- Turns a latching arm behind a door when a folding handle is raised and twisted.
- Levels are below the pan's front face.
- Handle fork: gap 11.3 mm, 4.9 mm cross pin at 5.5 mm; its crotch swings at 8.5 mm from the pin.
- Sliding ring round the head: bore 14.3 mm.
- Thrust washer: bore 12 mm, top at 13.9 mm; end play about 0.25 mm.
- Upper bearing: bore 12.1 mm, down to 21 mm, with an O-ring 11.5 x 1.5 in a 14.5 mm gland.
- Locking disc: 4 mm thick, top at 21 mm, clamped by a thin M10 nut.
- Arm: 5 mm thick between two M10 nuts 8.4 mm high, its top set anywhere from 38.5 to 50.5 mm.
- Disc and arm have 10.2 mm holes with flats 7.2 mm apart.
- Lower bearing: 7 mm hole, 65 to 68 mm.
- Loads: 200 N inward, 58 mm off axis; 8 N m twist.
- Outdoors; 50,000 a year.

Everything but the fork and its pin goes on over the tip, so the diameters fall toward the tip: 14 mm head, 11.9 mm journal, M10 thread, 6.75 mm tip. That is also what cold heading wants. C10C heads well, and the thread is rolled. Chrome protects it.

The bearings are 48 mm apart and carry 11.6 N m / 48 mm, about 245 N each. Bending is worst where the thread leaves the upper arm nut at its lowest setting, about 110 MPa.

Flats 7 mm apart run along the thread, so disc and arm are driven at any setting. The disc is clamped against the journal's shoulder at 21 mm, and the head's underside sits 0.25 mm above the washer. Plating shifts underside and shoulder alike, so this play stays. A small cone at the journal's end leads it into the O-ring.

The head has flats 11 mm apart for the fork. Its top is rolled over at R6 to front and back; a square corner would reach 9.2 mm from the pin and strike the crotch at 8.5.

CAD program (CadQuery, mm):

```python
"""Spindle.

Z = 0 is the pan's front face and Z points out of it, so levels below that face are negative.
Collar: the sliding ring. Seal washer: the thrust washer. Hub: the upper bearing.
Tongue: the arm. Bracket's leg: the lower bearing.
"""

import cadquery as cq

PAN_DEPTH = 20
PIVOT_Z = -5.5
FORK_REACH = 6  # from the pivot to the underside and to the end: the two faces that seat on the collar
PIN_HOLE = 5
HEAD_D = 14
HEAD_FLATS = 11
HEAD_TOP = 0.5
HEAD_ROLL_R = 6  # the top rolls over to front and back
HEAD_LAND = 6
FLATS_END = -13.1  # the head's flats run on past the sweep of the fork
JOURNAL_D = 11.9  # runs greased in the hub
THREAD_D = 10  # M10 x 1.5, 6e before plating
THREAD_FLATS = 7  # key the disc and the tongue, which their nuts clamp
THREAD_END = -64
TIP_D = 6.75  # runs greased in the bracket's leg
TIP_Z = -68
COLLAR_T = 1
COLLAR_Z = PIVOT_Z - FORK_REACH
COLLAR_TRAVEL = 1.4  # down to the seal washer: the fork's heel takes 0.9, and its square corner would need 1.8
WASHER_Z = COLLAR_Z - COLLAR_T - COLLAR_TRAVEL
END_PLAY = 0.25  # the spindle's plating doesn't change it; the door's pull takes it up
HEAD_BOTTOM = WASHER_Z + END_PLAY
HUB_END = -PAN_DEPTH - 1  # its thrust face keeps the disc off the pan's coat
FACE = -TIP_Z  # from the pan's front face to the tip's end; long enough for every cut


def spindle_profile(shank=THREAD_D):
    """Radius and level, from the tip up. The journal's cone leads it into the O-ring."""
    tip, r, journal, head = TIP_D / 2, shank / 2, JOURNAL_D / 2, HEAD_D / 2
    return [(0, TIP_Z), (tip - 0.4, TIP_Z), (tip, TIP_Z + 0.4), (tip, THREAD_END), (THREAD_D / 2 - 1, THREAD_END), (r, THREAD_END + r + 1 - THREAD_D / 2),
            (r, HUB_END), (journal - 0.35, HUB_END), (journal, HUB_END + 0.8), (journal, HEAD_BOTTOM), (head, HEAD_BOTTOM), (head, HEAD_TOP), (0, HEAD_TOP)]


spindle = cq.Workplane("XZ").polyline(spindle_profile()).close().revolve(360, (0, 0, 0), (0, 1, 0))

side = (
    cq.Workplane("YZ", origin=(0, 0, HEAD_TOP - FACE))
    .rect(HEAD_LAND + 2 * HEAD_ROLL_R, 2 * FACE)
    .extrude(HEAD_D, both=True)
    .edges("|X")
    .fillet(HEAD_ROLL_R)
)
pin_hole = cq.Workplane("YZ", origin=(0, 0, PIVOT_Z)).circle(PIN_HOLE / 2).extrude(HEAD_D, both=True)
spindle = spindle.intersect(side).cut(pin_hole)

for flats, level, height in ((HEAD_FLATS, FLATS_END, FACE), (THREAD_FLATS, HUB_END, -FACE)):
    spindle = spindle.cut(
        cq.Workplane("XY", origin=(0, 0, level))
        .rarray(flats + HEAD_D, 1, 2, 1)
        .rect(HEAD_D, HEAD_D)
        .extrude(height)
    )

result = spindle
```
